- It closes the top of a mains driver's case inside a ceiling canopy.
- Datum: centre of the case's rim; heights count upward, and y is as seen from above with the part turned over, open side up.
- The lower half has a 78 x 64 mm rim. M10 nipples at (0, ±41) end 6.3 mm above the rim; a screw-on bushing on each clamps this part.
- The board, 73.8 x 59.8 mm, is already screwed down. Its back is at 18.7 mm; the heads of its two screws stand 1.8 mm above that, at (-33, 26) and (25.9, -24.8).
- Two 2.3 mm mains leads leave the board at (-29, -20) and (-29, -26) and need strain relief by a 2.5 x 1 mm cable tie.
- The plug for the lamps enters through the +x side at y = 20.5, below the board, and needs 16 mm of width.
- Two 2.6 mm lamp leads run down through each bushing and nipple. For a repair, this part must come off past them.
- A steel bar passes 27.3 mm above the rim; the mains leads lie beneath it.
- 120 V inside, about 55 °C. 20,000 a year; the mould opens straight.

Height is the scarce thing. Above the board's back I allow 0.3 mm of play, 1.9 mm ribs and a 1.5 mm roof, 22.4 mm in all. That leaves 4.9 mm under the steel bar for the 2.3 mm leads. Six small ribs back the board up against a knock without touching it.

The ears are 2.5 mm thick, so 3.8 mm of nipple remains for the bushing's thread. Each ear is open outward by a 6 mm slit, through which the two lamp leads slip when the cover is taken off.

The mains leads pass through 2.7 mm holes in the roof. Beside them, two slots 6 mm apart take the cable tie, which holds both leads flat on the roof.

The plug's notch, 16.8 mm wide at the rim, runs from there to the board's level. Because it is open at the rim, the core forms it without a side movement. But its draft narrows it by 0.6 mm on the way: 16 mm at the rim would leave 15.4 mm at the board, 0.6 mm less than the plug needs. 16.8 mm at the rim leaves 16.2 mm there. Flame-retardant polycarbonate suits the mains parts and the heat; the walls are 1.5 mm with 1 degree of draft.

CAD program (CadQuery, mm):

```python
"""Driver cover. Its ribs stand just clear of the board and back it up against a knock. The mains leads are tied to the roof; the lamp leads slip out of the ears' slits. Drawn turned over, open side up: the rim is at z = 0 and the roof's outer face at z = -22.4."""

import math

import cadquery as cq

POST_PITCH = 82
POST_YS = [POST_PITCH / 2, -POST_PITCH / 2]
NIPPLE_HOLE = 10.3
WASHER_T = 0.9
LAMP_NUT_H = 4
BUSHING_BORE = 6
PLATE_T = 2
CASE_L, CASE_W, CASE_R, CASE_WALL, DRAFT = 78, 64, 3, 1.5, 1
TRAY_H = WASHER_T + LAMP_NUT_H + CASE_WALL  # the case's lower half, whose ears lie on the nipples' nuts
EAR_W, COVER_EAR_T, RIB_T, RIB_L, RIB_H, RIB_PLAY, RIB_PITCH, ROOT_R = 17, 2.5, 1, 2.5, 1.9, 0.3, 20, 0.4
BOARD_T = 1.6
CONVERTER = (33.6, 57.6, 22.5)
GAP_PAD_SQUEEZED = 3
BOARD_DEPTH = GAP_PAD_SQUEEZED + CONVERTER[2] - PLATE_T - TRAY_H  # from the cover's rim to the parts' side
COVER_H = BOARD_DEPTH + BOARD_T + RIB_PLAY + RIB_H + CASE_WALL
SOCKET_Y, NOTCH_W = 20.5, 16.8  # at the rim; the draft leaves 16.2 at the board for the 16 mm plug
MAINS_AT = [(-29, -20), (-29, -26)]
LEAD_D = 2.3
TIE_AT = (-22, -23)
TIE_W = 2.5
TIE_T = 1
TIE_PLAY = 0.4


def tapered_block(length, width, radius, height, bottom_r):
    """A round-cornered block that hangs from z = 0 and narrows downwards."""
    outline = cq.Sketch().rect(length, width).vertices().fillet(radius)
    return (
        cq.Workplane("XY")
        .placeSketch(outline)
        .extrude(-height, taper=DRAFT)
        .faces("<Z")
        .edges()
        .fillet(bottom_r)
    )


def case_half(height, ear):
    """A shell that hangs from its rim at z = 0, with an ear for each nipple."""
    ears = (
        cq.Workplane("XY")
        .slot2D(POST_PITCH + EAR_W, EAR_W, 90)
        .pushPoints([(0, y) for y in POST_YS])
        .circle(NIPPLE_HOLE / 2)
        .extrude(-ear)
    )
    room = tapered_block(
        CASE_L - 2 * CASE_WALL, CASE_W - 2 * CASE_WALL, CASE_R - CASE_WALL, height - CASE_WALL, CASE_WALL / 2
    )
    return (
        tapered_block(CASE_L, CASE_W, CASE_R, height, 1.5 * CASE_WALL)
        .union(ears)
        .edges("|X")
        .filter(lambda e: abs(e.Center().z + ear) < 0.01)
        .fillet(ROOT_R)
        .cut(room)
    )


def plug_notch():
    return (
        cq.Workplane("XY")
        .moveTo(CASE_L / 2, SOCKET_Y)
        .rect(4 * CASE_WALL, NOTCH_W)
        .extrude(-BOARD_DEPTH, taper=DRAFT)
    )


# the ribs rise from the roof and narrow towards the board
rib_spread = 2 * RIB_H * math.tan(math.radians(DRAFT / 2))
ribs = (
    cq.Workplane("XY", origin=(0, 0, CASE_WALL - COVER_H))
    .rarray(RIB_PITCH, CASE_W - 2 * CASE_WALL - RIB_L, 3, 2)
    .rect(RIB_T + rib_spread, RIB_L + rib_spread)
    .extrude(RIB_H, taper=DRAFT / 2)
)

lead_holes = cq.Workplane("XY").pushPoints(MAINS_AT).circle((LEAD_D + TIE_PLAY) / 2).extrude(-COVER_H)
tie_holes = (
    cq.Workplane("XY")
    .center(*TIE_AT)
    .rarray(1, 2 * LEAD_D + TIE_T + TIE_PLAY, 1, 2)
    .rect(TIE_W + TIE_PLAY, TIE_T + TIE_PLAY)
    .extrude(-COVER_H)
)
ear_slits = (
    cq.Workplane("XY")
    .rarray(1, POST_PITCH + EAR_W, 1, 2)
    .rect(BUSHING_BORE, EAR_W)
    .extrude(-COVER_H)
)

result = (
    case_half(COVER_H, COVER_EAR_T)
    .union(ribs)
    .cut(plug_notch())
    .cut(lead_holes)
    .cut(tie_holes)
    .cut(ear_slits)
)
```
